A crawler's box beam ends here, and the bracket of its 80 kN m final drive starts on the other face. With y outward from the beam's inner side and z up from its lower edge, the front face meets upright plates at y 0 to 25, 138 to 163 and 561 to 586, two sole plates at z 25 to 50, a top plate at z 410 to 435 that reaches y 616, and a lip at z 0 to 19 from y 586 to 616, while the rear face carries a drive plate at y 0 to 38 over the full height and a cheek at y 138 to 163 up to z 410. Sprocket teeth pass 60 mm behind the front face at y 255 to 331, in mud and stones; eight a year are needed.

Everything here is welded to one of two faces, so the part is a flat plate between them: 616 × 435 mm, cut from S355, with no holes.

The drive's torque arrives as push and pull at top and bottom, about 80 / 0.273 = 293 kN: in the drive plate and cheek, some 410 mm high, the stress grows from the middle to the edges, so push and pull act two thirds of that height apart. Both stand opposite upright plates of the beam, so most of that force goes straight through. The drive plate is thicker than the plate in front of it, and their middles are 6 mm apart; a 50.8 mm end plate spreads that small offset.

It can't be much thicker, because the sprocket's teeth pass 9.5 mm behind it. The outer edge runs to 616 mm so that top plate and lip end on it and close the corner.

The part in FreeCAD (millimetres):

```python
"""Track end.

Drawn flat, at its place in the machine: x is the brief's y + 857, y is the brief's z + 240, and z runs through the thickness.
"""

import FreeCAD as App
import Part
from FreeCAD import Vector

T25 = 25.4
T51 = 50.8
T76 = 76.2
FRAME_OUT = 730 + T51
TRACK_Y = 1150
BEAM_IN = FRAME_OUT + T76
BEAM_OUT = 2 * TRACK_Y - BEAM_IN
BEAM_TOP = 650
SOLE_Z = 265
BEAM_LOW = SOLE_Z - 25


def make_track_end():
    return Part.makeBox(BEAM_OUT + 30 - BEAM_IN, BEAM_TOP + T25 - BEAM_LOW, T51, Vector(BEAM_IN, BEAM_LOW, 0))


result = make_track_end()
Part.show(result)
```
